We need the middle piece of a van's propeller shaft, 20,000 a year. It joins two forged C45 yokes for good and passes the drive between them.

Measure from one yoke's shoulder. The other shoulder is 330 mm away, facing back. From each shoulder a round spigot points inward, 36.05 mm in diameter and 16 mm long, its last 2 mm tapered. The smaller shoulder is 48 mm across, and nothing at the ends may stand outside it.

Torque is 627 N m in first gear and, rarely, 1,254 N m. Up to 66 N m of bending reverses as the shaft turns. It runs at up to 4,000 rpm between joints 455 mm apart. It lives under the floor in water and road salt. Keep it under 1.5 kg.

The piece has to carry torque at low mass and join the yokes through its full wall. Drawn S355 tube, 42 x 3.5 mm, welds readily and weighs 1.1 kg.

A drawn bore is not accurate enough for a press fit, so each end is bored to 36 mm for 18 mm, which makes the spigot 0.05 mm tight. A 0.5 mm lead starts it, and a short cone runs out into the drawn bore.

That leaves a 3 mm wall, where shear is 627,000 × 21 / 140,600 = 94 MPa. At 1,254 N m it is 187 MPa, still under the 205 at which S355 yields in shear.

A 2 mm bevel at 45 degrees on each end lets the weld reach through the wall, with the spigot behind it. Whirling starts near 31,700 rpm. The tube is sawn, faced, bevelled and bored, then painted after welding.

CAD program (CadQuery, mm):

```python
"""Tube."""

import cadquery as cq

TUBE_D, TUBE_L = 42, 330
TUBE_WALL = 3.5
SOCKET_D, SOCKET_L, SOCKET_LEAD = 36, 18, 0.5  # each end is bored to size for its yoke
WELD_BEVEL = 2  # at 45 degrees: the weld goes through the whole wall, with the spigot as its backing


def turned(profile):
    """A round body from points (place along the axis, diameter)."""
    return (
        cq.Workplane("XZ")
        .polyline([(x, d / 2) for x, d in profile])
        .close()
        .revolve(360, (0, 0), (1, 0))
    )


def tube_socket():
    """From the end of the tube inward; a gentle cone runs out into the drawn bore."""
    return [(0, SOCKET_D + 2 * SOCKET_LEAD), (SOCKET_LEAD, SOCKET_D), (SOCKET_L, SOCKET_D), (SOCKET_L + 2, TUBE_D - 2 * TUBE_WALL)]


end = [(WELD_BEVEL, TUBE_D), (0, TUBE_D - 2 * WELD_BEVEL), *tube_socket()]
tube = turned([*end, *[(TUBE_L - x, d) for x, d in reversed(end)]])

result = tube
```
